A toy robot's arm should click into at least three positions over its 103 degrees and stay there, with 25 to 60 mN m. This part sits on the arm's root inside the body, and also keeps the arm from being pulled out.

Datum is the end of the root, a tube 11 mm outside and 7.6 inside. A screw boss stands in it, 3.5 mm below the end, for a 2.3 x 8 self-tapping screw with a 4.4 mm head. Two opposite notches in the tube's end are 2.5 mm wide and 1.7 deep. The body's sleeve round the root is 14.4 mm outside and about 11.1 inside, and ends 0.15 mm short of the datum.

A springy leaf, 5.6 mm wide and centred 3 mm inboard of the datum, stands 90 degrees from the notches. Its round nose has a radius of 0.8 mm; relaxed, its tip is 6.0 mm from the axis. 200,000 a year.

Twelve scallops give a click every 30 degrees, so the arm has its rest position and one on either side. The valleys lie 6.3 mm from the axis, which bends the leaf by 0.3 mm and takes up its play. The crests are up to 0.7 mm higher, and climbing them makes the holding torque. One valley lies square to the key, where the leaf stands.

A 7.4 mm stem centres the wheel in the root, and a key 2.4 mm wide carries the torque, so the screw needn't. The screw clamps a 1.8 mm web on the boss, which leaves 6.2 mm of it in the plastic. The wheel's body is wider than the sleeve's bore and so holds the arm in.

It is moulded in ABS. The middle is hollowed to 8.6 mm, which leaves walls of about 2 mm under the valleys and lets the screw's head in. A thin flange runs round the inboard end and takes the gate.

CAD program (CadQuery, mm):

```python
"""Detent wheel."""

import math
import cadquery as cq

WALL = 2.0
DRAFT = math.tan(math.radians(1))  # the screw head's recess and the hollow
LEAD_IN = 0.3
SCREW_HEAD = 4.4
CLEAR_D = 2.6
ARM_Y = 36
ARM_ROOT_D, ARM_ROOT_BORE, ARM_BOSS_TIP, ARM_KEY = 11, 7.6, 12, (2.4, 1.5)  # the root is a tube round a ribbed screw boss; two notches in it drive the detent wheel
DETENT_Y, DETENT_WIDTH, DETENT_WEB = 20.5, 6, 1.8  # the last is what the wheel's screw clamps
DETENT_RADIUS, DETENT_CLICKS, DETENT_DEPTH, DETENT_FLANGE = 7, 12, 0.7, 7.4


def polar(r, degrees):
    return r * math.cos(math.radians(degrees)), r * math.sin(math.radians(degrees))


def turned(profile):
    """A profile (radius, y) revolved about the y axis."""
    return cq.Workplane("XY").polyline(profile).close().revolve(360, (0, 0), (0, 1))


DETENT_STEM = ARM_Y - DETENT_Y - ARM_BOSS_TIP

step, stem, (width, depth) = 360 / DETENT_CLICKS, ARM_ROOT_BORE / 2 - 0.1, ARM_KEY


def scallops(r, y):
    """The wheel's scalloped outline at height y."""
    wire = cq.Workplane("XZ", origin=(0, y, 0)).moveTo(*polar(r, -0.4 * step))
    for k in range(DETENT_CLICKS):
        if k:
            wire = wire.lineTo(*polar(r, step * (k - 0.4)))
        wire = wire.threePointArc(polar(r - DETENT_DEPTH, step * k), polar(r, step * (k + 0.4)))
    return wire.close().val()


levels = ((0, DETENT_RADIUS - 0.4), (0.8, DETENT_RADIUS - 0.05), (DETENT_WIDTH + 0.1, DETENT_RADIUS + 0.05))
wheel = cq.Workplane(obj=cq.Solid.makeLoft([scallops(r, y) for y, r in levels], True))

flange = cq.Workplane("XZ", origin=(0, DETENT_WIDTH + 0.1, 0)).circle(DETENT_FLANGE).extrude(-1)

spigot = turned([
    (0, 0),
    (stem, 0),
    (stem - 0.08, LEAD_IN - DETENT_STEM),
    (stem - 0.08 - LEAD_IN, -DETENT_STEM),
    (0, -DETENT_STEM),
])
key = (
    cq.Workplane("XZ")
    .rect(width, ARM_ROOT_D - 0.8)
    .extrude(depth)
    .faces("<Y")
    .chamfer(LEAD_IN)
)

# screw clearance, the screw head's recess and the hollow
web_y = DETENT_WEB - DETENT_STEM
head_r, hollow_r = (SCREW_HEAD + 0.3) / 2, DETENT_RADIUS - 2.7
bore = turned([
    (0, -DETENT_STEM),
    (CLEAR_D / 2, -DETENT_STEM),
    (CLEAR_D / 2, web_y),
    (head_r, web_y),
    (head_r + (WALL - web_y) * DRAFT, WALL),
    (hollow_r, WALL),
    (hollow_r + (DETENT_WIDTH + 2 - WALL) * DRAFT, DETENT_WIDTH + 2),
    (0, DETENT_WIDTH + 2),
])

result = wheel.union(flange).union(spigot).union(key).cut(bore)
```
